- Keeps the foot of a lantern's window pane from sliding inward. Each pane has two.
- The pane is 3 mm thick and stands on a flat steel floor, with its outer face against a low upright rail. Measure from the pane's inner face.
- During fitting the pane comes from inside the lantern, leaning by about 33°. It drops into place and is then swung upright, so it needs leading in.
- Once upright, it should have less than 1 mm of play at its foot.
- A candle stands 33 mm from the glass. Stay within 20 mm.
- A jerk puts up to 3 N on each stop.
- Warm wax may reach it.
- Production: 120,000 a year, so cost counts.

A small bent angle on the floor is enough. I crop and fold it from 0.5 mm DC01 strip, 8 mm wide, in a progressive die.

The upright is about 6 mm high and leans 10° away from the glass. The gap is about 0.4 mm at the foot and opens to 1.3 mm at the top, so the pane finds its way in but has little play once it stands.

The flat foot is 13 mm long and points into the lantern. It gives the welding electrodes an open area, and it ends within 14 mm of the glass, well short of the candle.

If the full 3 N acted at the top of the upright, it would bend it with 3 × 6 = 18 N·mm. On a section modulus of 0.33 mm³ that is 54 MPa, so soft steel will do.

The part in OpenSCAD (millimetres):

```openscad
/*
Glass stop. Welded on the floor: the pane's foot stands between it and the rail.

The floor's top is at z = 0 and the pane's inner face at y = -0.55; the stop's foot points to +Y, into the lantern.
*/

$fn = 96;

// thickness, width and length of the foot
TAB_T = 0.5;
TAB_W = 8;
TAB_FOOT = 13;
STOP_H = 6;
STOP_LEAN = 10;

function step(point, length, angle) = point + length * [cos(angle), sin(angle)];

function arc(centre, r, from, to) =
    let (n = ceil($fn * abs(to - from) / 360))
    [for (i = [0 : n]) step(centre, r, from + (to - from) * i / n)];

tip = step([0, TAB_T / 2], STOP_H, 90 - STOP_LEAN);  // end of the centre line
corner = TAB_T / 2 / tan((90 - STOP_LEAN) / 2);      // sharp corners lie this far either side of the bend
bend = [3 * corner, 2 * TAB_T];                      // common centre of the bend's two radii

rotate([90, 0, 90])
    linear_extrude(TAB_W, center = true)
        polygon(concat(
            [[TAB_FOOT, 0]],
            // outside of the bend
            arc(bend, 2 * TAB_T, 270, 180 - STOP_LEAN),
            [
                step(tip, TAB_T / 2, 180 - STOP_LEAN),
                step(tip, TAB_T / 2, -STOP_LEAN)
            ],
            // inside of the bend
            arc(bend, TAB_T, 180 - STOP_LEAN, 270),
            [[TAB_FOOT, TAB_T]]
        ));
```
